- Axle of a small front caster on a robotic mower; the wheel turns on it and it stays still in the fork.
- Fork: two plastic legs, 4.3 mm thick and 36.4 mm apart, with holes of 7.90 mm.
- Between the legs: a 28 mm wide wheel with two 608 bearings (8 mm bore, 7 mm wide) at its sides, and a 4 mm spacer at each end.
- Worst load: the whole mower, 86 N, on one caster.
- It must not work its way out, and a repairer must be able to take it out with hand tools.
- No more than 8 mm may stand out beyond either leg.
- Runs 40 mm above the ground in wet grass, soil and fertiliser.
- 60,000 a year.

The bearings set the diameter, not strength. With 86 N shared by two bearings, the bending moment is 43 × 9.85 = 424 N·mm. On an 8 mm pin that is only 8.5 MPa.

So the pin is ground to 7.98 mm: it slides through the bearings and presses lightly into the fork's 7.90 mm holes, which keep it from turning.

At 60,000 a year, cold heading wastes far less steel than turning a 12 mm head from bar. The head is 2.6 mm thick and is formed in one blow. Stainless 304 heads well and stands wet soil without plating that would wear off.

The legs measure 45 mm over their outsides. A rolled groove, 7 mm across, starts 45.3 mm from the head and takes a standard E-clip, with 0.3 mm of play. Beyond it 2.25 mm of pin remains to back the clip, and a 0.6 mm chamfer helps the pin in.

CAD program (FreeCAD, mm):

```python
"""Caster pin. The caster's axle."""

import FreeCAD as App
import Part
from FreeCAD import Vector

PIN_D = 8
PIN_GRIP = 45
END_PLAY = 0.3

PIN_R, PIN_HEAD, PIN_END, CLIP_GROOVE, CLIP_Z = PIN_D / 2 - 0.01, (12, 2.6), PIN_GRIP + 3.5, (7, 0.95), PIN_GRIP + END_PLAY


def headed_pin(r, clip_z, end):
    """A pin with a groove for an E-clip; z = 0 is under the head."""
    head = Part.makeCylinder(PIN_HEAD[0] / 2, PIN_HEAD[1], Vector(0, 0, -PIN_HEAD[1]))
    head = head.makeFillet(0.8, [e for e in head.Edges if abs(e.CenterOfMass.z + PIN_HEAD[1]) < 1e-4])

    shank = Part.makeCylinder(r, end)
    shank = shank.makeChamfer(0.6, [e for e in shank.Edges if abs(e.CenterOfMass.z - end) < 1e-4])

    groove = Part.makeCylinder(r + 1, CLIP_GROOVE[1], Vector(0, 0, clip_z))
    groove = groove.cut(Part.makeCylinder(CLIP_GROOVE[0] / 2, CLIP_GROOVE[1] + 2, Vector(0, 0, clip_z - 1)))

    return head.fuse(shank.cut(groove)).removeSplitter()


result = headed_pin(PIN_R, CLIP_Z, PIN_END)
Part.show(result)
```
